This plate hangs a bag gripper from a robot's tool flange, 250 mm across. Measured from the flange's centre, it meets a loose 100 mm centring ring, 9.8 mm high, that enters the flange by up to 6 mm, six M10 on a 160 mm circle with the first on the x axis, a 10 mm dowel standing 10 mm proud at y = 80, and a rotary union 48 mm across that passes through. Underneath it carries two side walls, 500 mm long, with outer faces at y = ±218, through angles with M6 screws at y = ±176 and x = ±30, ±90 and ±150. Two hangers, 12 mm thick, stand at x = ±64 with M6 threads at y = ±15 and ±60. Gripper and bag weigh 126 kg, centred some 350 mm below the flange, and may stop at 1 g. Mass counts, and 100 are made a year.

I mill it from 6061 plate, 500 × 436 × 18 mm, and anodise it. The weight on each wall, some 540 N acting 140 mm outside the nearest mounting screws, bends the 184 mm of full plate left between pockets and screw holes. That gives about 8 MPa at rest and 15 in a downward stop. A sideways stop adds some 430 N m, half to each side, and brings it to about 30. 6061-T6 yields near 275, so the fastenings set the thickness. The angles' M6 threads go in 12.5 mm from below with drilled holes of 14.3, and stay blind.

The hanger screws lie under the flange, so their heads are counterbored below the top face. The ring's recess is 4 mm deep and the dowel hole 10.5. A 60 mm passage clears the union by 6 mm all round.

Strength to spare is taken out as mass. Two pockets of 130 × 290 mm, 12 mm deep, leave a 6 mm skin and save 2.4 kg. They are cut from below, between the hangers and the ends, where nothing bolts on.

The part in FreeCAD (millimetres):

```python
"""Top plate."""

import math
import FreeCAD as App
import Part
from FreeCAD import Vector

PITCH = {3: 0.5, 4: 0.7, 6: 1, 8: 1.25, 10: 1.5}  # ISO 261 coarse
CLEAR = {3: 3.4, 4: 4.5, 6: 6.6, 8: 9, 10: 11}  # ISO 273 medium
TAP_DRILL = {3: 2.5, 4: 3.3, 6: 5, 8: 6.8, 10: 8.5}
COUNTERBORE = {6: (11, 6.5), 8: (14, 8.5), 10: (17.5, 11)}  # diameter, depth
LEAD_IN = 0.5
BOX_L = 500
BOX_W = 436
PLATE = 18
INNER_Y = BOX_W / 2 - PLATE
POCKET_X, POCKET_L, POCKET_W, POCKET_DEPTH, POCKET_R = 168, 130, 290, 12, 20  # lightening pockets under the top plate
PASSAGE = 60  # for the rotary union
ANGLE_GAUGE = 24
ANGLE_SCREWS = (-150, -90, -30, 30, 90, 150)
BLIND_M6 = 12.5
MOUNT_PCD, MOUNT_PILOT, MOUNT_DOWEL, DOWEL_DEPTH = 160, 100, 10, 10.5
PLATE_RECESS = 4
STRIP_T = 12
HANGER_X = 58
HANGER_SCREWS = (-60, -15, 15, 60)
Z = Vector(0, 0, 1)
BOTH = (1, -1)


def polar(r, angle):
    return r * math.cos(math.radians(angle)), r * math.sin(math.radians(angle))


def ring_of(pcd, count, first, z):
    return [Vector(*polar(pcd / 2, first + 360 * k / count), z) for k in range(count)]


def bore(points, way, d, depth, lead_in=0):
    tools = [Part.makeCylinder(d / 2, depth, p, way) for p in points]
    if lead_in:
        tools += [Part.makeCone(d / 2 + lead_in, d / 2, lead_in, p, way) for p in points]
    return tools


def drill_depth(size, depth):
    """The full diameter of a blind thread's core hole runs this deep."""
    return depth + 1.8 * PITCH[size]


def tapped(points, way, size, depth):
    return bore(points, way, size, depth) + bore(points, way, TAP_DRILL[size], drill_depth(size, depth))


def counterbored(points, way, size, through):
    return bore(points, way, CLEAR[size], through) + bore(points, way, *COUNTERBORE[size])


MOUNT_HOLES = ring_of(MOUNT_PCD, 6, 0, 0)
DOWEL_HOLE = Vector(0, MOUNT_PCD / 2, 0)
HANGER_HOLES = [Vector(s * (HANGER_X + STRIP_T / 2), y, 0) for s in BOTH for y in HANGER_SCREWS]
CEILING_HOLES = [Vector(x, s * (INNER_Y - ANGLE_GAUGE), -PLATE) for s in BOTH for x in ANGLE_SCREWS]


def pocket(x):
    box = Part.makeBox(POCKET_L, POCKET_W, POCKET_DEPTH, Vector(x - POCKET_L / 2, -POCKET_W / 2, -PLATE))
    corners = [e for e in box.Edges if e.BoundBox.ZLength > POCKET_DEPTH / 2]
    return box.makeFillet(POCKET_R, corners)


plate = Part.makeBox(BOX_L, BOX_W, PLATE, Vector(-BOX_L / 2, -BOX_W / 2, -PLATE))
plate = plate.cut([pocket(POCKET_X), pocket(-POCKET_X)])
for tools in (
    bore([Vector(0, 0, 0)], -Z, MOUNT_PILOT, PLATE_RECESS, LEAD_IN),
    bore([Vector(0, 0, -PLATE)], Z, PASSAGE, PLATE, 1),
    bore(MOUNT_HOLES, -Z, CLEAR[10], PLATE),
    bore([DOWEL_HOLE], -Z, MOUNT_DOWEL, DOWEL_DEPTH),
    counterbored(HANGER_HOLES, -Z, 6, PLATE),
    tapped(CEILING_HOLES, Z, 6, BLIND_M6),
):
    plate = plate.cut(tools)

result = plate.removeSplitter()
Part.show(result)
```
